- Drives the first belt of a robot joint from the motor shaft.
- Heights are from the motor's mounting face, in mm.
- Shaft: ground steel, 4 across. The motor's own bearing ends at height 0; the pulley must stop the rotor from sliding out.
- Belt: AT3, 4 wide, at heights 4.4 to 8.4. It turns a 30-tooth wheel, 44 away, at 3:1.
- An encoder hub stands on the shaft from 8.7 up and guides the belt's upper edge.
- For service, the motor is drawn out with this pulley on, through a 10 hole.
- Peak torque 0.28 N m, in both directions; up to 7,200 rpm, next to a warm motor.
- 120 a year.

The ratio asks for 10 teeth, and so does the hole: 10 teeth measure 9.15 mm across and pass, while 11 would measure 10.1 mm.

At peak the belt pulls 0.278 N m/4.77 mm = 58 N on these few teeth, beside a warm motor, so I use aluminium 7075. It is turned and reamed in one chucking, which keeps bore and rim concentric, and the ten grooves are then milled. Their corners have a 0.8 mm radius to suit an end mill. Some 1.36 mm of metal remains between groove and bore.

The bore is 0.02 mm tight and goes on with retaining compound. Over its 8.3 mm of grip, the peak torque shears the joint by only about 1.3 MPa, so no set screw is needed.

A 5.4 mm nose ends 0.1 mm from the motor's bearing and keeps the rotor in.

The model, in OpenSCAD:

```openscad
// Motor pulley.

$fn = 96;

PITCH = 3;
SMALL_TEETH = 10;
SMALL_R = SMALL_TEETH * PITCH / (2 * PI);
BELT_LAND = 0.2;
// 10-tooth AT3 groove; its corners are rounded about this point for an end mill
GROOVE_R = 0.8;
GROOVE_CORNER = [4.15, 0.24];
GROOVE_FLANK = 25;
SHAFT_D = 4;
MOTOR_HUB_Z = 1.2;
MOTOR_TEETH_Z = 4.2;
MOTOR_TEETH_TOP = 8.7;
// the pulley's nose stands at the motor's bearing and keeps the rotor in
MOTOR_NOSE_D = 5.4;
MOTOR_NOSE_Z = 0.1;
PRESS = 0.02;  // interference of the motor pulley and the bell on the shaft; both are pressed on with high-strength retaining compound
LEAD_IN = 0.3;
eps = 0.01;

function polar(r, angle, about = [0, 0]) = about + r * [cos(angle), sin(angle)];

// The solid of revolution of [diameter, z] points.
module turned(profile) {
    rotate_extrude()
        polygon([for (p = profile) [p[0] / 2, p[1]]]);
}

SMALL_OD = round(2 * (SMALL_R - BELT_LAND) * 100) / 100;
EDGE = 0.2;  // broken edges of the turned pieces

module groove() {
    steps = 20;
    start = 90 + GROOVE_FLANK;
    corner = [for (i = [0:steps])
        polar(GROOVE_R, start + (180 - start) * i / steps, GROOVE_CORNER)];
    mouth = polar(2, GROOVE_FLANK, corner[0]);
    side = concat([mouth], corner);
    polygon(concat(side, [for (i = [len(side) - 1:-1:0]) [side[i][0], -side[i][1]]]));
}

module small_grooves(z0, z1) {
    translate([0, 0, z0])
        linear_extrude(z1 - z0)
            for (i = [0:SMALL_TEETH - 1])
                rotate(i * 360 / SMALL_TEETH)
                    groove();
}

module pulley() {
    d = SHAFT_D - PRESS;
    difference() {
        turned([
            [d + 2 * LEAD_IN, MOTOR_NOSE_Z],
            [MOTOR_NOSE_D, MOTOR_NOSE_Z],
            [MOTOR_NOSE_D, MOTOR_HUB_Z],
            [SMALL_OD - 2 * EDGE, MOTOR_HUB_Z],
            [SMALL_OD, MOTOR_HUB_Z + EDGE],
            [SMALL_OD, MOTOR_TEETH_TOP],
            [d, MOTOR_TEETH_TOP],
            [d, MOTOR_NOSE_Z + LEAD_IN]
        ]);
        small_grooves(MOTOR_TEETH_Z, MOTOR_TEETH_TOP + eps);
    }
}

pulley();
```
